Five cables pass through a window in a robot's cast frame into the room of its circuit board. Dust must stay out. The cables come with their plugs already fitted, and the plugs do not pass a close hole.

- Window: 64 mm wide, 84 high, corners of 24 mm radius, in a wall 15 mm thick. The wall is as cast, and both faces are accessible.
- Cables, from the bottom up: 7.6, 7.6, 11.9, 8.4 and 7.6 mm. They should leave in one upright row and not rub on each other.
- The crew must be able to replace one cable with hand tools.
- 5 to 40 °C, some oil mist.
- 400 robots a year, one window each.

The plugs settle the shape: the seal has to open sideways. It is a block of NBR, which stands oil mist, with a 0.4 mm slit from its top edge down through all five holes. The crew spreads it, lays in the cables and pushes it into the window.

The block is 67 x 87 mm, 1.5 mm larger than the window on each side. That squeeze holds it without screws, makes up for the rough cast edge and closes the slit and the holes round the cables. The holes therefore have the cables' own diameters.

They stand 15 mm apart, which leaves at least 4.8 mm of rubber between neighbours. The thickness equals the wall's 15 mm, so the seal grips over its full depth and lies flush. Water-jet cutting from rubber plate makes outline, holes and slit in one pass, with no mould; a laser would char NBR this thick.

The part in FreeCAD (millimetres):

```python
"""Window seal."""

import FreeCAD as App
import Part
from FreeCAD import Vector

CHEEK_WALL = 15
LEFT_WINDOW = (140, 497, 64, 84)
RESOLVER_CABLE_D, MOTOR_LEAD_D, BUS_CABLE_D = 7.6, 11.9, 8.4
WINDOW_CABLES = {"J3": RESOLVER_CABLE_D, "J4": RESOLVER_CABLE_D, "motor 2": MOTOR_LEAD_D, "J5": BUS_CABLE_D, "J1": RESOLVER_CABLE_D}
WINDOW_PITCH, WINDOW_R, WINDOW_OVERSIZE, WINDOW_SLIT = 15, 24, 1.5, 0.4

WINDOW_HOLES = {name: (k - 2) * WINDOW_PITCH for k, name in enumerate(WINDOW_CABLES)}


def window_seal(thickness):
    """Slit from the top through its holes, so that it opens round cables that have their plugs."""
    width, height = (size + 2 * WINDOW_OVERSIZE for size in LEFT_WINDOW[2:])
    seal = Part.makeBox(width, height, thickness, Vector(-width / 2, -height / 2, 0))
    corners = [e for e in seal.Edges if e.BoundBox.ZLength > thickness / 2]
    seal = seal.makeFillet(WINDOW_R + WINDOW_OVERSIZE, corners)

    for name, d in WINDOW_CABLES.items():
        centre = Vector(0, WINDOW_HOLES[name], 0)
        hole = Part.makeCylinder(d / 2, thickness, centre)
        # the seam of the cylinder goes to the top, where the slit removes it
        seal = seal.cut(hole.rotated(centre, Vector(0, 0, 1), 90))

    slit = Part.makeBox(WINDOW_SLIT, height, thickness, Vector(-WINDOW_SLIT / 2, min(WINDOW_HOLES.values()), 0))
    return seal.cut(slit)


thickness = CHEEK_WALL

result = window_seal(thickness)
Part.show(result)
```
